Fingers must not be drawn in where a treadmill's belt turns down over its rear roller. Allow no gap over 5 mm at the belt, whatever the belt's tension.

Datum: the rear shaft's axis.

- Shaft 25, fixed against turning. Roller 60 in diameter, belt 2 thick and 670 wide.
- The parts that turn, with their washers, take up 719 along the shaft. The frame's webs stand 738 apart, and its end caps, at the machine's rear end, 726.
- Tensioning moves the shaft from 67 to 45 mm ahead of the machine's rear end.
- A fixed cover ends in a level lip, 11 below the axis, from 0 to 13 mm ahead of the rear end.
- The footboards' undersides lie 33 above the axis.

Expect knocks from shoes. Twenty a year.

A guard fixed to the frame would have to clear the belt with the shaft fully back, and would leave 22 mm more gap while the belt is new. This one hangs on the shaft and moves with it.

It is one piece of 3 mm S235, laser cut, bent up at both ends and coated. The ears have 25.4 holes and are bent to 719 +0/-0.5 inside. With washers 1.5 thick the roller takes up all of that, and the coating takes about 0.2 more, so they don't fit between the ears. Ears 1 mm further apart would leave nothing between them and the end caps. So the washers' designer is asked to make them 1 mm thick, which brings the roller to 718 and leaves it 0.3 to 0.8 of play between the coated ears. Outside they measure 725, and pass between the end caps.

Between the ears runs a flat strip, 21 deep. Its front edge is 35 behind the axis, and its nearest corner is 3.9 from the belt. Its rear edge is 56 behind, so even with the shaft fully forward it covers the cover's lip by 2.

The strip rests on that lip, which backs it against shoes from above. Nothing backs it against a kick from behind, and with the shaft fully back it stands 11 proud of the machine's rear end. About 250 N at its middle bows it 4 mm, onto the belt; the stress is then about 205 MPa, under the steel's 235, so it springs back. The ears end 0.5 under the footboards. Between lip and footboards the guard can't turn with the belt, and it needs no screws.

CAD program (FreeCAD, mm):

```python
"""Nip guard. It is drawn about the rear shaft. Its strip lies on the rear cover's lip, and its ears end just under the footboards."""

import math

import FreeCAD as App
import Part
from FreeCAD import Vector

RIGHT = Vector(1, 0, 0)
AHEAD = Vector(0, 1, 0)
EDGE = 0.5  # gap between the ears and the footboards
DECK_Z = 180
BAND = 47
FOOTBOARD_T = 3
BAND_Z = DECK_Z - BAND
BELT_T = 2
BELT_Z = 176
ROLLER_D = 60
ROLLER_L = 716
SHAFT_D = 25
ROLLER_Z = BELT_Z - BELT_T - ROLLER_D / 2
NIP_T, NIP_W, NIP_GAP, NIP_EYE, NIP_WASHER_T = 3, 21, 3, 38, 1  # the guard rides on the rear shaft, so it keeps under 4 from the belt through the whole take-up
NIP_PLAY = 0.5  # between washer and ear at each end, before coating; the ears are bent to 719 +0/-0.5 inside


def outline(corners, radii):
    """A face through corners, each rounded by its own radius."""
    bends = []
    for i, (corner, r) in enumerate(zip(corners, radii)):
        if not r:
            bends.append((corner, corner, corner))
            continue
        back = (corners[i - 1] - corner).normalize()
        on = (corners[(i + 1) % len(corners)] - corner).normalize()
        half = back.getAngle(on) / 2
        start = corner + back * (r / math.tan(half))
        middle = corner + (back + on).normalize() * (r / math.sin(half) - r)
        end = corner + on * (r / math.tan(half))
        bends.append((start, middle, end))
    edges = []
    for (start, middle, end), following, r in zip(bends, bends[1:] + bends[:1], radii):
        if r:
            edges.append(Part.Arc(start, middle, end).toShape())
        edges.append(Part.LineSegment(end, following[0]).toShape())
    return Part.Face(Part.Wire(edges))


NIP_X = ROLLER_L / 2 + NIP_WASHER_T + NIP_PLAY + NIP_T

t, eye, front = NIP_T, NIP_EYE / 2, -ROLLER_D / 2 - BELT_T - NIP_GAP
rear, low, top = front - NIP_W, BAND_Z - ROLLER_Z, DECK_Z - FOOTBOARD_T - EDGE - ROLLER_Z
neck = low + 4 * t

# bent strip, with an inside radius of t
section = [
    (-NIP_X, neck), (-NIP_X, low), (NIP_X, low), (NIP_X, neck),
    (NIP_X - t, neck), (NIP_X - t, low + t), (-NIP_X + t, low + t), (-NIP_X + t, neck),
]
strip = outline([Vector(x, rear, z) for x, z in section], (0, 2 * t, 2 * t, 0, 0, t, t, 0))
guard = strip.extrude(AHEAD * NIP_W)

# ears
ear = [(rear, neck), (-eye, neck), (-eye, -eye), (eye, -eye), (eye, top), (rear, top)]
ears = []
for x in (-NIP_X, NIP_X - t):
    face = outline([Vector(x, y, z) for y, z in ear], (0, 3, eye - 4, eye - 4, eye - 4, 3))
    ears.append(face.extrude(RIGHT * t))
guard = guard.multiFuse(ears).removeSplitter()

# shaft holes
guard = guard.cut(Part.makeCylinder((SHAFT_D + 0.4) / 2, 2 * NIP_X, Vector(-NIP_X, 0, 0), RIGHT))

result = guard
Part.show(result)
```
